This link joins an exoskeleton's hip drive to the hinge on which the thigh swings sideways. Take the end face of the drive's output hub as datum. The hub is 58 mm across, with six M5 threads at a radius of 23 mm, at 0, 180 and 26 degrees either side of each, and a 4 mm dowel straight above its axis at the same radius. Round the hub, the drive's fixed housing, 95 mm across, ends 2 mm outboard of the datum. A 6 mm stop pin 42.5 mm below the hip axis reaches 1.5 mm past the datum towards the wearer, and must allow 77 degrees each way. The hinge axis runs fore and aft, 85 mm below the hip axis and 3 mm outboard of the datum. Its stepped pin is 16 mm then 12 mm thick, and the thigh's tongue with its bushes is 25 mm wide. Swing ends at 30 degrees outward and 10 inward. The drive peaks at 95 N m; the inward stop takes 155 N m. At hinge height a 7 mm cable passes inboard, its near side 21.5 mm from the datum. Yearly need: 200.

Two axes at right angles, two stops and a hub seat in one stiff piece call for milling from 7075 plate, on both faces and then from each side for the hinge bores.

A 9.5 mm plate with a 58 mm recess centres on the hub. Below it the body thickens to 19 mm and becomes two cheeks 25.2 mm apart, which leaves the tongue 0.2 mm of play. One cheek is bored 16 mm and the other 12, so the stepped pin enters from one side. A small screw from the back keys it against turning.

A 7 mm ridge above the hinge stops the outward swing. For the inward swing, a 9 mm tail bridges both cheeks and reaches 34 mm below the pin. Touched about 30 mm down, it takes 155 / 0.03 = 5.2 kN.

The stop pin's arc is 3.5 mm deep and leaves a 6 mm floor. Across the 58 mm neck, 155 N m gives up to 155,000 / (58 × 6² / 6) = 445 MPa, near the yield of about 500. That is the part's weak spot.

The part in build123d (millimetres):

```python
"""Hip fork. The origin is on the hip axis; X runs fore and aft, Y up, Z away from the wearer. The datum, the hub's end face, is at z = -28."""

import math
from build123d import *

HINGE_DROP, HINGE_Z = 85, -25
HIP_SWEEP = 72
OVERTRAVEL = 5
LEAD_IN = 0.5
CLEAR = {3: 3.4, 4: 4.5, 5: 5.5, 6: 6.6}
COUNTERBORE = {3: 6.2, 4: 7.5, 5: 9.2}
HOUSING_R = 47.5
CASE_EDGE = 1.5
HUB_PILOT = 58
HUB_Z = -28
OUTPUT_TOP = -26.5
OUTPUT_BACK = -36
OUTPUT_SEAT = -32
OUTPUT_R, OUTPUT_ANGLES, DOWEL_D = 23, (-26, 0, 26, 154, 180, 206), 4
STOP_R = 42.5
STOP_SLOT_W = 6.6
STOP_SLOT_Z = -30


def polar(radius, angle, centre=(0, 0)):
    return centre[0] + radius * math.cos(math.radians(angle)), centre[1] + radius * math.sin(math.radians(angle))


OUTPUT_SCREWS = [polar(OUTPUT_R, a) for a in OUTPUT_ANGLES]
FORK_HALF, FORK_GAP, FORK_FACE_Z, FORK_THROAT, KNUCKLE_R = 29, 25, -17, 14.5, 11
RIDGE_HALF, RIDGE_W, RIDGE_H = 18, 7, 22  # the outward stop, from the pin's axis
TAIL_FACE, TAIL_BACK, TAIL_ROOT, TAIL_REACH = -38, -47, 17, 34  # the inward stop
PIN_D = 12
PIN_HEAD_D = 16
FORK_PLAY = 0.2
PIN_KEY_X = -21
SLIDE_HALF = 14
ALONG_X = Plane.YZ
CUT = Mode.SUBTRACT


def corner_arc(before, here, after, radius):
    """Start, middle and end of the arc that rounds a corner."""
    u, v = (before - here).normalized(), (after - here).normalized()
    half = math.radians(u.get_angle(v)) / 2
    return here + u * (radius / math.tan(half)), here + (u + v).normalized() * (radius / math.sin(half) - radius), here + v * (radius / math.tan(half))


def closed(arcs):
    """The face inside a round of arcs and sharp corners, joined by straight lines."""
    with BuildSketch(mode=Mode.PRIVATE) as sketch:
        with BuildLine():
            for arc, following in zip(arcs, arcs[1:] + arcs[:1]):
                if len(arc) == 3:
                    ThreePointArc(*arc)
                if (following[0] - arc[-1]).length > 1e-4:
                    Line(arc[-1], following[0])
        make_face()
    return sketch.sketch


def outline(points):
    """A polygon with rounded corners."""
    spots = [Vector(p[:2]) for p in points]
    return closed([corner_arc(spots[k - 1], spots[k], spots[(k + 1) % len(spots)], p[2]) if len(p) == 3 else (spots[k],) for k, p in enumerate(points)])


def mirrored(half):
    """Both halves of an outline that is symmetric about Y."""
    return half + [(-p[0], *p[1:]) for p in half[::-1]]


def rectangle(x0, x1, y0, y1, radius=0):
    return outline([(x, y, radius) if radius else (x, y) for x, y in ((x0, y0), (x1, y0), (x1, y1), (x0, y1))])


def wrapped(circles):
    """Tangents laid anticlockwise round circles (x, y, radius); a negative radius is a hollow."""
    normals = []
    for (x0, y0, r0), (x1, y1, r1) in zip(circles, circles[1:] + circles[:1]):
        normals.append(math.degrees(math.atan2(y1 - y0, x1 - x0) - math.acos(round((r0 - r1) / math.hypot(x1 - x0, y1 - y0), 12))))
    arcs = []
    for (x, y, r), start, end in zip(circles, normals[-1:] + normals[:-1], normals):
        sweep = (end - start) % 360 if r > 0 else -((start - end) % 360)
        arcs.append([Vector(polar(r, start + sweep * t, (x, y))) for t in (0, 0.5, 1)])
    return closed(arcs)


def arc_slot(centre, radius, angles, width):
    first, last = (polar(radius, a, centre) for a in angles)
    return wrapped([(*first, width / 2), (*centre, radius + width / 2), (*last, width / 2), (*centre, width / 2 - radius)])


def prism(sketch, start, end, mode=Mode.ADD, plane=Plane.XY):
    extrude(plane.offset(start) * sketch, end - start, dir=plane.z_dir, mode=mode)


def rounds(points, diameter, start, end, mode=Mode.ADD, plane=Plane.XY):
    with Locations([plane.location * Pos(*p, (start + end) / 2) for p in points]):
        Cylinder(diameter / 2, abs(end - start), mode=mode)


def holes(points, diameter, start, end, plane=Plane.XY):
    rounds(points, diameter, start, end, CUT, plane)


def counterbores(points, size, mouth, seat, end, plane=Plane.XY):
    holes(points, COUNTERBORE[size], mouth, seat, plane)
    holes(points, CLEAR[size], seat, end, plane)


def lead_ins(points, diameter, mouth, outward, plane=Plane.XY):
    with Locations([plane.location * Pos(*p, mouth - outward * LEAD_IN / 2) for p in points]):
        Cone(*(diameter / 2, diameter / 2 + LEAD_IN)[::outward], LEAD_IN, mode=CUT)


CENTRE = [(0, 0)]


def cut_stop_slot(sweep):
    """The arc in which the stop pin runs"""
    prism(arc_slot((0, 0), STOP_R, (-90 - sweep, -90 + sweep), STOP_SLOT_W), STOP_SLOT_Z, OUTPUT_TOP, CUT)


HIP_ROUND = (0, 0, HOUSING_R)

knuckle, cheeks = [(-HINGE_DROP, HINGE_Z)], (-FORK_GAP / 2 - FORK_PLAY, FORK_GAP / 2)
throat, tip = FORK_THROAT - HINGE_DROP, -KNUCKLE_R - HINGE_DROP
with BuildPart() as fork:
    prism(wrapped([HIP_ROUND, (-FORK_HALF - 20, -50, -20), (1 - FORK_HALF, -65, 1), (FORK_HALF - 1, -65, 1), (FORK_HALF + 20, -50, -20)]), OUTPUT_BACK, OUTPUT_TOP)
    prism(rectangle(-FORK_HALF, FORK_HALF, -HINGE_DROP, -50), OUTPUT_BACK, FORK_FACE_Z)
    rounds(knuckle, 2 * KNUCKLE_R, -FORK_HALF, FORK_HALF, plane=ALONG_X)
    fillet(fork.edges().filter_by(Axis.X).filter_by_position(Axis.Z, FORK_FACE_Z - 0.1, FORK_FACE_Z + 0.1).sort_by(Axis.Y)[0], 8.5)
    # The tail bridges both cheeks on the wearer's side
    prism(rectangle(-FORK_HALF, FORK_HALF, tip, TAIL_ROOT - HINGE_DROP), TAIL_BACK, HINGE_Z)
    prism(outline(mirrored([(SLIDE_HALF, -TAIL_REACH - HINGE_DROP, 3), (SLIDE_HALF, tip, 10.5), (FORK_HALF, tip), (FORK_HALF, -HINGE_DROP)])), TAIL_BACK, TAIL_FACE)
    chamfer(fork.edges().group_by(Axis.Z)[0], CASE_EDGE)
    prism(outline([(throat - 4.1, HINGE_Z), (throat - 4.1, FORK_FACE_Z), (throat, FORK_FACE_Z, 4.05), (throat, HINGE_Z + RIDGE_H), (throat + RIDGE_W, HINGE_Z + RIDGE_H), (throat + RIDGE_W, HINGE_Z)]),
          -RIDGE_HALF, RIDGE_HALF, plane=ALONG_X)
    prism(rectangle(*cheeks, -2 * HINGE_DROP, throat, 4.2), TAIL_FACE, 0, CUT)
    prism(outline(mirrored([(14, throat + RIDGE_W, 4.5), (19, -52, 4.5)])), FORK_FACE_Z - 4, FORK_FACE_Z, CUT)
    holes(knuckle, PIN_HEAD_D, -FORK_HALF, 0, ALONG_X)
    holes(knuckle, PIN_D, 0, FORK_HALF, ALONG_X)
    lead_ins(knuckle, PIN_HEAD_D, -FORK_HALF, -1, ALONG_X)
    holes([(PIN_KEY_X, -HINGE_DROP)], 3, OUTPUT_BACK, HINGE_Z)  # the screw that keys the hinge pin
    holes([(PIN_KEY_X, -HINGE_DROP)], COUNTERBORE[3], TAIL_BACK, OUTPUT_BACK)
    # Output face
    holes(CENTRE, HUB_PILOT, HUB_Z, OUTPUT_TOP)
    holes(CENTRE, 30, OUTPUT_BACK, HUB_Z)
    counterbores(OUTPUT_SCREWS, 5, OUTPUT_BACK, OUTPUT_SEAT, HUB_Z)
    holes([(0, OUTPUT_R)], DOWEL_D, OUTPUT_BACK, HUB_Z)
    cut_stop_slot(HIP_SWEEP + OVERTRAVEL)

result = fork.part
```
